Design the lower half of the cage of a 62 g flying ball toy, including what it stands on. Heights are from the floor, radii from the ball's axis, in mm.

The flying unit rests at height 32 on four points at radius 50.5, at 45° and every 90°, each held by a 1.4 x 5 screw from below with a 2.7 head. Each point is the roof of a round socket, 5.3 across and open below at 30. The unit also has eight 2.7 sockets, undersides at 35, 66.3 out along 0, 90, 180 and 270° and 6.8 to either side, which need locating. The hub's lower shell comes up through the bottom afterwards; it reaches radius 45.8 on the 45° lines.

An upper cage sits on top at 37, with a flange from radius 73 to 74.7 and eight such screws from below at radius 68.7, at 22.5° and every 45°. Spigots under the flange reach down to 36.3: eight at the screws' angles, 5 long, from radius 73.4 to 74.1, and four at 45° and every 90°, 3 long, from radius 73.05 to 73.75. These four need backing against a push from outside. A light strip, 3.5 high and 0.9 thick, runs round at radius 73.1 and must show outside.

A hand presses down with 10 N through the upper cage. Air must pass freely. Yearly need: 100,000.

Air has to leave downward, so the wall is a lattice: two tiers of zigzag ribs, 1.3 mm wide and 0.7 thick, between hoops. I mould it in polypropylene, which bends and springs back in a fall. Core and cavity meet in every window, so the mould opens straight.

The feet are part of the piece. Each is a tube 5.6 mm across with a screw way up its middle, 4.2 mm at the mouth, and the screw head seats under a 0.7 mm top. The tube tapers to 5.0 mm there, and enters its socket with 0.12 mm of play to the wall. The feet's inner edges lie at radius 47.7, which lets the lower shell past with 1.9 mm.

The rim is a trough 5 mm high. It holds the light strip, lets it shine through a 0.7 mm wall and stiffens the bowl's edge. Eight columns inside it take the upper cage's screws from below. Four lugs on its inner wall back the spigots at 45° and every 90°.

Eight pegs, 2.4 mm across, enter the sockets with 0.15 mm of play to the walls. Thin webs tie them to the rim.

The model, in CadQuery:

```python
"""Bowl."""

from math import cos, radians, sin, sqrt, tan
import cadquery as cq

WALL = 0.7
DRAFT = 1.0
LONG_DRAFT = 0.6  # on ribs, bosses and deep tubes
SHUT_OFF = 0.4  # how far the steel of a window passes the lattice
PLAY = 0.1
HEAD_D = 2.7
CLEAR_D = 1.5
RIM_R, RIM_BOTTOM, RIM_TOP, RIM_IN_R, RIM_IN_TOP = 75.0, 32.0, 37.0, 72.3, 34.5
RIM_EDGE, RIM_SCREW_R, RIM_SCREWS = 0.4, 68.7, 8
RIM_SCREW_ANGLE = 180 / RIM_SCREWS
LUG_R, LUG_L, LUG_T = 72.95, 3.0, 1.05  # at 45° and every 90° a lug of the rim props a spigot of the upper cage against a push from outside


class Tier:
    """One row of zigzag ribs on a sphere, between a wide and a narrow hoop."""

    def __init__(self, centre, radius, wide, narrow, peaks, rib):
        self.centre = centre  # height of the sphere's centre
        self.radius = radius  # of its outside
        self.wide = wide  # inner radius of the hoop toward the rim
        self.narrow = narrow  # outer radius of the hoop toward the pole
        self.peaks = peaks
        self.rib = rib  # width of the ribs


RIB_T = 0.7
BOWL_TIERS = (Tier(46.5, 73.7, RIM_IN_R, 65.6, 8, rib=1.3), Tier(97.0, 106.0, 64.1, 53.0, 8, rib=1.3))
RING_IN_R = 49.6
BOWL_NODE_Z = 33.5  # where the bowl's ribs meet the rim
BOWL_POST_W = 4.8
BOWL_RIB_W = 2.2
COLUMN_D, COLUMN_WEB = 4.2, 1.2
FOOT_R, FOOT_D, FOOT_BORE, FOOT_TOP, FOOT_WAIST = 50.5, 5.6, 4.2, 32.0, 4.3
PEG_R, PEG_Y, PEG_D, PEG_BOTTOM, PEG_TOP, PEG_WEB = 66.3, 6.8, 2.4, 25.0, 39.0, 0.8
HUB_BOTTOM = 7.0
ARM_ANGLE = 45.0
PIP_D = 1.0
CASE_BOTTOM = 35.0


def lean(height, draft=DRAFT):
    """How far a drafted wall moves over that height."""
    return abs(height) * tan(radians(draft))


def polar(r, angle):
    """The point r out along that angle."""
    a = radians(angle)
    return r * cos(a), r * sin(a)


def turned(*corners):
    """The (r, z) outline through the corners, revolved about Z."""
    return cq.Workplane("XZ").polyline(corners).close().revolve(360, (0, 0), (0, 1))


def pin(d, root, tip, draft=LONG_DRAFT, lead=0.0):
    """A drafted round boss or hole about Z, d across at its root; lead chamfers its tip."""
    r = d / 2 - lean(tip - root, draft)
    end = [(r, tip - lead * (1 if tip > root else -1)), (r - lead, tip)] if lead else [(r, tip)]
    return turned((0, root), (d / 2, root), *end, (0, tip))


def block(x0, x1, y0, y1, root, tip):
    """A drafted rib or pad that has those sizes at its root."""
    return (
        cq.Workplane("XY", origin=((x0 + x1) / 2, (y0 + y1) / 2, root))
        .rect(x1 - x0, y1 - y0)
        .extrude(tip - root, taper=LONG_DRAFT)
    )


def counterbore(mouth, seat, d):
    """The way of a screw from below: a drafted bore, d across at the seat, and the hole through its floor."""
    r, clear = d / 2, CLEAR_D / 2
    return turned((0, mouth), (r + lean(seat - mouth, LONG_DRAFT), mouth), (r, seat), (clear, seat), (clear, seat + WALL), (0, seat + WALL))


def round_axis(feature, count, start=0.0):
    """Copies of a feature, evenly spaced about Z, each a solid of its own since neighbours may overlap."""
    copies = [
        shape.moved(cq.Location((0, 0, 0), (0, 0, 1), start + k * 360 / count))
        for k in range(count)
        for shape in feature.solids().vals()
    ]
    return cq.Workplane("XY").newObject(copies)


def on_tier(tier, r, depth=0.0):
    """(r, z) on the tier's sphere, that deep under its outside."""
    return r, tier.centre - sqrt(max((tier.radius - depth) ** 2 - r * r, 0))


def hoop_wall(tier, r, faces_out):
    """The outer and inner corner of a hoop's wall at r, drafted toward the mould half that forms it."""
    slope = lean(on_tier(tier, r)[1] - on_tier(tier, r, RIB_T)[1])
    return on_tier(tier, r - slope * faces_out), on_tier(tier, r + slope * (not faces_out), RIB_T)


def node(tier, r, angle):
    """Where ribs meet a hoop, seen from the tier's centre."""
    middle = tier.radius - RIB_T / 2
    rise = (BOWL_NODE_Z if r == RIM_IN_R else on_tier(tier, r, RIB_T / 2)[1]) - tier.centre
    return cq.Vector(*polar(sqrt(middle ** 2 - rise ** 2), angle), rise)


def zone(tier, outside, inside):
    """The tier's belt between its two hoops, standing out of the lattice by so much on each side."""
    def wall(r, faces_out):
        if r == RIM_IN_R:
            slope = 0
        else:
            (r0, z0), (r1, z1) = hoop_wall(tier, r, faces_out)
            slope = (r1 - r0) / (z1 - z0)
        z = on_tier(tier, r, RIB_T * faces_out)[1]
        return [(r + slope * (level - z), level) for level in (RIM_TOP, tier.centre - tier.radius - outside)]

    corners = wall(tier.wide, False) + wall(tier.narrow, True)[::-1]
    section = (
        cq.Sketch()
        .push([(0, tier.centre)])
        .circle(tier.radius + outside)
        .circle(tier.radius - RIB_T - inside, mode="s")
        .reset()
        .polygon([*corners, corners[0]], mode="i")
    )
    return (
        cq.Workplane("XZ")
        .placeSketch(section)
        .revolve(360, (0, 0), (0, 1))
        .rotate((0, 0, 0), (0, 0, 1), 180)
    )


def rib_flank(tier, valley, peak, toward):
    """The flank of the rib from one angle on the wide hoop to another on the narrow one; toward +1 it looks at the pole."""
    normal = node(tier, tier.wide, valley).cross(node(tier, tier.narrow, peak)).normalized()
    normal = normal * (-toward if normal.z > 0 else toward)
    return cq.Plane(origin=cq.Vector(0, 0, tier.centre) + normal * (tier.rib / 2), normal=normal)


def post_flank(tier, width, hand, toward):
    """One drafted flank of an upright rib that lies on +X and is that wide at half height."""
    height = tier.centre + (node(tier, tier.wide, 0).z + node(tier, tier.narrow, 0).z) / 2
    return cq.Plane(origin=(0, hand * width / 2, height), normal=(0, hand, -toward * lean(1, LONG_DRAFT)))


def window(belt, *flanks):
    """What lies of a belt in front of all the flanks."""
    for flank in flanks:
        belt = belt.intersect(cq.Workplane(flank).box(300, 300, 150, centered=(True, True, False)))
    return belt


def divided(tier, opening, post, toward):
    """A window on +X, with a post left standing in its middle."""
    left, right = [window(opening, post_flank(tier, post, hand, toward)) for hand in (1, -1)]
    return left.union(right)


def gables(tier, post=0.0):
    """The windows that point to the pole, which the core forms; a post divides each in two."""
    half = 180 / tier.peaks
    opening = window(zone(tier, SHUT_OFF, RIB_T), *[rib_flank(tier, hand * half, 0, -1) for hand in (1, -1)])
    if post:
        opening = divided(tier, opening, post, -1)
    return round_axis(opening, tier.peaks, half)


def notches(tier, post=0.0):
    """The windows that point to the rim, which the cavity forms; a post divides each in two."""
    half = 180 / tier.peaks
    sides = [cq.Plane(origin=(0, 0, 0), normal=(*polar(1, hand * (90 - half)), 0)) for hand in (1, -1)]
    flanks = [rib_flank(tier, 0, hand * half, 1) for hand in (1, -1)]
    opening = window(zone(tier, RIB_T, SHUT_OFF), *sides, *flanks)
    if post:
        opening = divided(tier, opening, post, 1)
    return round_axis(opening, tier.peaks)


def bowl_line(depth):
    """The outside (depth 0) or inside (depth RIB_T) of the bowl in section: start, middle and end of the arc on each sphere."""
    (upper, lower), corner = BOWL_TIERS, bool(depth)
    start = (sqrt((upper.radius - depth) ** 2 - (upper.centre - RIM_IN_TOP) ** 2), RIM_IN_TOP) if depth else on_tier(upper, RIM_IN_R)
    ends = (
        (upper, start, hoop_wall(upper, upper.narrow, True)[corner]),
        (lower, hoop_wall(lower, lower.wide, False)[corner], on_tier(lower, RING_IN_R, depth)),
    )
    points = []
    for tier, a, b in ends:
        points += [a, on_tier(tier, (a[0] + b[0]) / 2, depth), b]
    return points


def peg_web(y):
    """The web that ties a peg to the rim."""
    upper = BOWL_TIERS[0]
    heel = sqrt(upper.radius ** 2 - (upper.centre - PEG_BOTTOM) ** 2 - y * y) - RIB_T / 2
    toe = sqrt(RIM_IN_R ** 2 - y * y) + WALL / 2
    return (
        cq.Workplane("XZ", origin=(0, y, 0))
        .polyline([(PEG_R, PEG_BOTTOM), (heel, PEG_BOTTOM), (toe, RIM_BOTTOM + WALL), (toe, CASE_BOTTOM), (PEG_R, CASE_BOTTOM)])
        .close()
        .extrude(PEG_WEB / 2, both=True)
        .intersect(block(PEG_R - PEG_D, RIM_R, y - PEG_WEB / 2, y + PEG_WEB / 2, PEG_BOTTOM, CASE_BOTTOM))
    )


def bowl_fittings():
    """The rim's trough and lugs, screw columns, pegs, feet and the pips on the bottom ring."""
    (upper, lower), trough = BOWL_TIERS, RIM_BOTTOM + WALL

    low = on_tier(upper, RIM_SCREW_R - COLUMN_D / 2 - RIB_T / 2, RIB_T / 2)[1]
    ball = cq.Workplane("XY", origin=(0, 0, upper.centre)).sphere(upper.radius - RIB_T / 2)
    drum = cq.Workplane("XY").circle(RIM_IN_R + WALL / 2).extrude(RIM_TOP)
    column = (
        pin(COLUMN_D + 2 * lean(RIM_TOP - low, LONG_DRAFT), low, RIM_TOP)
        .translate((RIM_SCREW_R, 0, 0))
        .union(block(RIM_SCREW_R, RIM_R, -COLUMN_WEB / 2, COLUMN_WEB / 2, low, RIM_TOP))
        .intersect(ball.rotate((0, 0, 0), (0, 0, 1), 180))
        .intersect(drum.rotate((0, 0, 0), (0, 0, 1), 180))
    )

    peg = pin(PEG_D + 2 * lean(CASE_BOTTOM - PEG_BOTTOM, LONG_DRAFT), PEG_BOTTOM, PEG_TOP, lead=0.4)
    left, right = [peg.translate((PEG_R, y, 0)).union(peg_web(y)) for y in (PEG_Y, -PEG_Y)]
    pegs = left.union(right)

    foot = pin(FOOT_D, FOOT_WAIST, FOOT_TOP, lead=0.3).union(pin(FOOT_D, FOOT_WAIST, 0, lead=0.2))

    lug = block(LUG_R - LUG_T, LUG_R, -LUG_L / 2, LUG_L / 2, BOWL_NODE_Z, RIM_TOP)

    r, z = on_tier(lower, (RING_IN_R + lower.narrow) / 2)
    pip = pin(1.5 * PIP_D, z + RIB_T * 0.7, z - PIP_D / 2, 15)

    outer, inner = RIM_R - lean(RIM_TOP - RIM_BOTTOM), RIM_R - WALL
    rim = turned(
        (RIM_IN_R, RIM_BOTTOM), (outer - RIM_EDGE, RIM_BOTTOM), (outer, RIM_BOTTOM + RIM_EDGE), (RIM_R, RIM_TOP), (inner, RIM_TOP),
        (inner - lean(RIM_TOP - trough), trough),
        (RIM_IN_R + WALL, trough), (RIM_IN_R + WALL, RIM_IN_TOP), (RIM_IN_R, RIM_IN_TOP),
    )
    return (
        rim
        .union(round_axis(column, RIM_SCREWS, RIM_SCREW_ANGLE))
        .union(round_axis(pegs, 4))
        .union(round_axis(lug, 4, ARM_ANGLE))
        .union(round_axis(foot.translate((FOOT_R, 0, 0)), 4, ARM_ANGLE))
        .union(round_axis(pip.translate((r, 0, 0)), 4))
    )


def make_bowl():
    upper, lower = BOWL_TIERS
    outside, inside = bowl_line(0), bowl_line(RIB_T)
    shell = (
        cq.Workplane("XZ")
        .moveTo(*outside[0])
        .threePointArc(outside[1], outside[2])
        .lineTo(*outside[3])
        .threePointArc(outside[4], outside[5])
        .lineTo(*inside[5])
        .threePointArc(inside[4], inside[3])
        .lineTo(*inside[2])
        .threePointArc(inside[1], inside[0])
        .lineTo(RIM_IN_R, RIM_IN_TOP)
        .close()
        .revolve(360, (0, 0), (0, 1))
    )
    in_foot = counterbore(0, FOOT_TOP - WALL, FOOT_BORE - 2 * lean(FOOT_TOP - WALL, LONG_DRAFT)).translate((FOOT_R, 0, 0))
    in_rim = counterbore(HUB_BOTTOM, RIM_TOP - WALL, HEAD_D + 2 * PLAY).translate((RIM_SCREW_R, 0, 0))
    return (
        shell
        .cut(gables(upper, BOWL_POST_W))
        .cut(gables(lower))
        .cut(notches(upper))
        .cut(notches(lower, BOWL_RIB_W))
        .union(bowl_fittings())
        .cut(round_axis(in_foot, 4, ARM_ANGLE))
        .cut(round_axis(in_rim, RIM_SCREWS, RIM_SCREW_ANGLE))
    )


result = make_bowl()
```
